The head of a robot's upper arm is a disc of 165 mm radius, but its casting stops short at the tip. Two flats at right angles lie 122 mm from the elbow axis, joined by an arc of 122 mm radius about that axis. This bares the rim of the elbow reducer, which turns beside the head, has a radius of 162.5 mm and carries a ring of screws. Design the piece that covers it and completes the head's round.

Measure along the axis from the reducer's output face. The turning rim lies 4 mm below it, and the head's raw sides lie 4 and 45 mm above. Each flat has one M8 thread, square to it, 20 mm above the output face and 16 mm from the axis on the side away from the arc. The flats have 1.5° of casting draft from 28 mm above the face. Expect knocks, but no working load. 300 a year.

A solid aluminium A356 segment, sand-cast flat, suits a cover that only takes knocks. It follows the head's 165 mm radius and fills the same 41 mm between its sides, so it stays 8 mm clear of the turning rim.

It must sit on the flats and not rock on the arc. Its inner corner therefore has a radius of 114 mm, which leaves about 3 mm of air there. The back is faced to the flats' draft on the reducer's side.

The ends would run out to knife edges where circle and flat meet. They are cut off 94 to 102 mm along the flats, where at least 8 mm of metal is left to fill and to handle.

Two 9 mm holes, drilled in a jig, go through the 42 mm depth to the threads. Their countersinks are about 19.5 mm wide where they break the curved face, so the screw heads do not stand out of the 165 mm round.

The model, in CadQuery:

```python
"""Head guard. The elbow axis is y; y = 0 lies 28 above the reducer's output face, and +y points away from the reducer."""

import math
import cadquery as cq

DRAFT = 1.5
LEAN_IN = math.tan(math.radians(DRAFT))

ELBOW_Y = 90
HEAD_Y = 138
HEAD_R = 165
ARM_RELIEF = 4  # raw faces stand back from the reducers' pads
HEAD_NOSE_R, GUARD_TIP, GUARD_SINK = 122, 102, 6.5  # the arm's casting ends short, and this guard completes the head's round
ARM_PARTING = 118
HOLE_D = 9
HOLE_DEPTH = HEAD_R - HEAD_NOSE_R + 1


def beyond_nose(y, flat, tip, corner):
    """What lies beyond the nose's flats and the round corner between them."""
    return (
        cq.Workplane("XZ", origin=(0, y, 0))
        .moveTo(flat, -tip)
        .lineTo(flat, flat - corner)
        .tangentArcPoint((flat - corner, flat), relative=False)
        .lineTo(-tip, flat)
        .lineTo(-tip, 2 * flat)
        .lineTo(2 * flat, 2 * flat)
        .lineTo(2 * flat, -tip)
        .close()
        .val()
    )


def guard_skin():
    right, left = ELBOW_Y + ARM_RELIEF - ARM_PARTING, HEAD_Y - 3 - ARM_PARTING
    skin = (
        cq.Workplane("XY")
        .polyline([(0, right), (HEAD_R, right), (HEAD_R - 1, left), (0, left)])
        .close()
        .revolve(360, (0, 0, 0), (0, 1, 0))
        .faces(">Y")
        .edges()
        .fillet(5)
    )
    beyond = cq.Solid.makeLoft(
        [beyond_nose(y, HEAD_NOSE_R + y * LEAN_IN, GUARD_TIP - 0.2 * (y - right), HEAD_NOSE_R - 8) for y in (right, left)]
    )
    return skin.intersect(cq.Workplane(obj=beyond))


guard = (
    guard_skin()
    .copyWorkplane(cq.Workplane("YZ", origin=(HEAD_R, 0, 0)))
    .pushPoints([(-8, -16)])
    .cskHole(HOLE_D, HOLE_D + 2 * GUARD_SINK, 90, depth=HOLE_DEPTH)
    .copyWorkplane(cq.Workplane("XY", origin=(0, 0, HEAD_R)))
    .pushPoints([(-16, -8)])
    .cskHole(HOLE_D, HOLE_D + 2 * GUARD_SINK, 90, depth=HOLE_DEPTH)
)

result = guard
```
